A drone's camera unit hangs from a single upright post at one side. This part joins the post to a flat tongue above it. Origin on the craft's centre line, straight above the camera's pitch axis; x across, y aft.

- Post top: x from -26 to -15, y ±7.5, with a 1.2 mm cover on its outer side. It has an M3 thread at (-21, 0) and a 2 mm pin at (-18, -4.5), standing 2.3 mm proud.
- Tongue: 34 mm wide, centred. Two M2.5 screws come down through it at (±13, -3.5) and reach 2.5 mm below it.
- The camera unit weighs about 95 g and sees up to 3.5 g. Crashes are likely.
- The camera must sit square after every refit.
- Yearly need: 500.

Post and tongue are offset sideways, so a flat bar bridges them: 44.2 × 15 × 2.5 mm, from the outer face of the post's cover to the far edge of the tongue. In flight it carries only 0.095 × 9.81 × 3.5 = 3.3 N.

The screws from above reach just 2.5 mm, so the bar is that thick and its threads use all of it. Threads that short should not strip in a crash, which is why it is 7075-T6, milled and then faced to thickness.

One screw alone would let the post turn. The pin enters a 2.03 mm hole beside it and sets the angle, so the camera comes back square. The pin's 2.3 mm stays below the top face. The post screw has a 90° countersink and ends flush. Corners have a 1.5 mm radius, and the bar is tumbled and anodised.

The part in CadQuery (millimetres):

```python
"""Gimbal strap."""

import cadquery as cq

CLEAR = {1.6: 1.8, 2: 2.2, 2.2: 2.4, 2.5: 2.7, 3: 3.2}  # screw: clearance hole
SINK = {2: 4.5, 2.5: 5.6, 3: 6.8}  # screw: countersink for ISO 10642
STRAP_SCREW_Y = -152
STRAP_SCREWS = (-13, 13)
STRAP_T = 2.5
STRAP_END = 17
PITCH_Y = -148.5
ARM_X = -26
POST_W = 15
ARM_COVER_T = 1.21
POST_SCREW_Z = 5
POST_DOWEL = (-4.5, 8)
DOWEL_SLIP = 2.03

start = ARM_X - ARM_COVER_T
strap = (
    cq.Workplane("XY")
    .box(STRAP_END - start, POST_W, STRAP_T, centered=(True, True, False))
    .translate(((start + STRAP_END) / 2, 0, 0))
    .edges("|Z")
    .fillet(1.5)
    .faces(">Z")
    .workplane(origin=(0, 0, STRAP_T))
    .pushPoints([(ARM_X + POST_SCREW_Z, 0)])
    .cskHole(CLEAR[3], SINK[3], 90)
    .faces(">Z")
    .workplane(origin=(0, 0, STRAP_T))
    .pushPoints([(ARM_X + POST_DOWEL[1], POST_DOWEL[0])])
    .hole(DOWEL_SLIP)
    .faces(">Z")
    .workplane(origin=(0, 0, STRAP_T))
    .pushPoints([(x, STRAP_SCREW_Y - PITCH_Y) for x in STRAP_SCREWS])
    .hole(2.5)
)

result = strap
```
